An obstacle scanner and a warning sounder need a protected bracket at each front corner of a large transporter, beside its power housing.

Take the deck's front face, the deck's side plane and the scanner's mid-height as datums.
- The scanner's mounting face is 370 mm ahead of the deck and looks forward.
- The scanner is 66 wide and 140 high, centred 72 in from the side plane. Two M8 screws sit 82 above and below its middle, with nuts behind. It weighs 0.9 kg.
- The sounder faces outward, 295 ahead of the deck at mid-height. It has a 22 mm stem and nut and a 60 mm face.
- Both leads leave the deck's front face 80 in from the side plane, at mid-height.
- The deck's front is a 50 mm S355 plate, warmed to 120 C for welding. The bracket is welded to it.

The housing's wall is 125 in from the side plane, and goes on after both devices. Nothing but the sounder may stand outside that plane. Expect bumps and splashes. One bracket serves either side; eight a year.

Both devices are light, so the bracket is sized for knocks. I fold it from 4 mm S235, laser cut; at eight a year a folded blank needs no tooling.

It is a channel 370 mm long, 240 high and 115 deep, with its back flush with the deck's side. That leaves 10 mm to the housing. The flanges stiffen it against a bump and cover the leads. The inner side stays open, so a hand can lay the leads until the housing goes on. After that the 10 mm gap lets no hand in, and with loose nuts a broken scanner or sounder could only be changed with the housing off. So steel nuts are welded on inside, two M8 and a thin M22 x 1.5 in place of the sounder's own, and both devices come off from outside. The M8 screws take threadlocker, and the leads some slack. The sounder's stem reaches 10 mm behind the wall, which is about seven turns; its lead is first twisted as far the other way, so that it hangs straight once the sounder is in.

A front wall folds in from the back and carries the scanner. It has two 9 mm holes 164 mm apart and a 20 mm hole for the lead, all 72 mm in. The back has a 22.3 mm hole for the sounder. The front wall and flanges stop short of each other at the corners, so the folds do not collide. On its one fold alone the front wall would be too weak: 220 x 4 mm has a section modulus of 587 mm3, so about 2 kN on the scanner, 70 mm from the fold, would bend it for good. Open corners would also let splashes in. So a 10 mm square bar, 115 long, fills each front corner, welded to wall and flange and ground flush outside. Each screw is then 28 mm from a bar. Even without the fold's help, 2 kN gives the wall 28 N m, which is 110 MPa at the lead's hole, where 95 x 4 mm is left with 253 mm3; S235 yields at 235.

The rear end is open, and the leads come straight out of the deck into the channel. Its three edges are welded to the deck's front. The shape is symmetrical about mid-height, so one part fits both sides.

The model, in CadQuery:

```python
"""Scanner guard. A channel, closed at the front. The origin is on its outer face at mid-height, 185 ahead of the deck; x runs back to the deck, y along the height and z inward."""

import math

import cadquery as cq

GUARD_L = 370
GUARD_H = 240
GUARD_W = 115
GUARD_T = 4
SOUNDER_AT, SCANNER, SCANNER_IN = (-110, 0), (66, 140, 50), 72
TRAY_NOTCH = 2
PANEL_HOLE = 22.3
WELD_NUTS = {8: (13, 6.8), 22: (32, 10)}  # across flats and height; the threads, M8 and M22 x 1.5, are drawn as plain bores
THREADS = {3: (0.5, 3.4, 5.5, 2.5), 4: (0.7, 4.5, 7, 3), 6: (1, 6.6, 10, 5), 8: (1.25, 9, 13, 6), 10: (1.5, 11, 16, 8),
           12: (1.75, 13.5, 18, 10), 16: (2, 17.5, 24, 14), 20: (2.5, 22, 30, 17), 24: (3, 25, 36, 19)}
UP = (True, True, False)


def clearance(m):
    return THREADS[m][1]


def grid(w, h):
    return sorted({(u * w / 2, v * h / 2) for u in (-1, 1) for v in (-1, 1)})


def ears(size):
    """The two fixing holes of a boxed unit."""
    return grid(0, size[1] + 24)


def block(x0, x1, width, z0, bends, radius):
    """A block from x0 to x1 and from z0 up to the guard's rim, with its bend edges rounded."""
    return (
        cq.Workplane("XY", origin=(x0, 0, z0))
        .box(x1 - x0, width, GUARD_W - z0, centered=(False, True, False))
        .edges(bends)
        .fillet(radius)
    )


GUARD_HOLES = [(y, SCANNER_IN) for _, y in ears(SCANNER)]

t, keep = GUARD_T, 2 * GUARD_T + TRAY_NOTCH
front, back = -GUARD_L / 2, GUARD_L / 2

# the inside radius of the bends is t
channel = block(front + keep, back, GUARD_H, 0, "|X and <Z", 2 * t).cut(
    block(front + keep, back, GUARD_H - 2 * t, t, "|X and <Z", t)
)
front_wall = block(front, 0, GUARD_H - 2 * keep, 0, "|Y and <X and <Z", 2 * t).cut(
    block(front + t, 0, GUARD_H - 2 * keep, t, "|Y and <X and <Z", t)
)
guard = channel.union(front_wall)

guard = guard.cut(cq.Workplane("XY").pushPoints([SOUNDER_AT]).circle(PANEL_HOLE / 2).extrude(t))
guard = guard.cut(
    cq.Workplane("YZ", origin=(front, 0, 0))
    .pushPoints(GUARD_HOLES)
    .circle(clearance(8) / 2)
    .pushPoints([(0, SCANNER_IN)])
    .circle(20 / 2)
    .extrude(t)
)

# square bars, welded in, tie the front wall to the flanges
for side in (-1, 1):
    guard = guard.union(
        cq.Workplane("XY", origin=((keep - GUARD_L) / 2, side * (GUARD_H - keep) / 2, 0))
        .box(keep, keep, GUARD_W, centered=UP)
    )

# nuts, welded on inside
for m, plane, origin, at in ((8, "YZ", (front + t, 0, 0), GUARD_HOLES), (22, "XY", (0, 0, t), [SOUNDER_AT])):
    across_flats, height = WELD_NUTS[m]
    guard = guard.union(
        cq.Workplane(plane, origin=origin)
        .pushPoints(at)
        .polygon(6, across_flats / math.cos(math.pi / 6))
        .pushPoints(at)
        .circle(m / 2)
        .extrude(height)
    )

result = guard
```
